- Fixed tube in a female coupler: guides and seals the sliding valve sleeve, and closes the pressure space.
- Datum: front of the ported disc on which the tube stands; heights run outward.
- Disc's flow holes reach out to a 22 circle.
- Slider's socket: bore 28 to height 7, to be sealed at 350 bar; above that, 30.4 to height 10, then an M30x1 thread with a 28.9 core, through which the tube goes in.
- Coupler body: bears on the tube at height 9, with a 25.7 bore, and holds it against 21.6 kN outward.
- Valve sleeve: 15.92 across. Its rear end is at 13.5 when shut and moves 10.5 towards the disc.
- Valve spring, 19.4 outside, stands at height 19 with up to 72 N; a sliding ring, 20 to 21.6 across, also stops there.
- A second spring, 25 outside and 22 inside, stands at height 9.
- 350 bar inside, air outside above the socket.
- 4,000 pieces yearly.

Two seals and one flange decide this part.

The sleeve's seal must sit ahead of the sleeve's rear end even with the valve shut, so its groove lies from 14.5 to 17.7. There the wall is thinnest: 21.6 outside, which passes inside the second spring, over an 18.4 groove leaves 1.6 mm. At 350 bar, 35 x 9.2 / 1.6 = 201 MPa. Turned 42CrMo4 has ample strength for it.

The flange is 28.8 across, wider than the socket's seal bore. It gives the coupler body 133 mm² to bear on, or 162 MPa under 21.6 kN, and its front face also carries the second spring.

Below it, a 25.6 groove holds the socket's O-ring and back-up ring.

The bore widens from 16 to 22 at the disc, so oil from the flow holes is led in without a step. Spigot and valve bore are turned in one chucking to keep the sleeve central; the bore is plugged during zinc plating.

The model, in FreeCAD:

```python
"""Guide tube. The disc's front is at z = 2, so z is the brief's height plus 2."""

import FreeCAD as App
import Part
from FreeCAD import Vector

PLAY = 0.08
BREAK = 0.3
SEAT_D = 28
SEAT_FRONT = 9
DISC_FRONT = 2
THROAT_D = 22
SEAT_GROOVE = (25.6, 7.4, 4.2)
VALVE_D = 16
BODY_BACK = 11
LEDGE_D = 28.8  # the flange, which leads the thrust into the coupler body
TUBE_D, TUBE_FRONT, TUBE_GROOVE = 21.6, 21, (18.4, 19.7, 16.5)


def turned(*outline):
    """Revolves an outline of (diameter, z) corners about z; a third number chamfers that corner."""
    corners = [Vector(d / 2, 0, z) for d, z, *_ in outline]
    points = []
    for i, corner in enumerate(corners):
        if len(outline[i]) == 3:
            size = outline[i][2]
            for neighbour in (corners[i - 1], corners[(i + 1) % len(corners)]):
                points.append(corner + (neighbour - corner).normalize() * size)
        else:
            points.append(corner)
    section = Part.Face(Part.makePolygon(points + points[:1]))
    return section.revolve(Vector(0, 0, 0), Vector(0, 0, 1), 360)


def groove(d, front, back, inside=False):
    far = 0 if inside else 2 * d
    return turned((d, front), (far, front), (far, back), (d, back))


part = turned((VALVE_D, TUBE_FRONT, 0.2), (TUBE_D, TUBE_FRONT, 0.2), (TUBE_D, BODY_BACK), (LEDGE_D, BODY_BACK),
              (LEDGE_D, SEAT_FRONT + BREAK), (SEAT_D - PLAY, SEAT_FRONT), (SEAT_D - PLAY, DISC_FRONT, 0.5),
              (THROAT_D, DISC_FRONT), (VALVE_D, BODY_BACK + 1))
part = part.cut(groove(*SEAT_GROOVE))
part = part.cut(groove(*TUBE_GROOVE, inside=True))

result = part
Part.show(result)
```
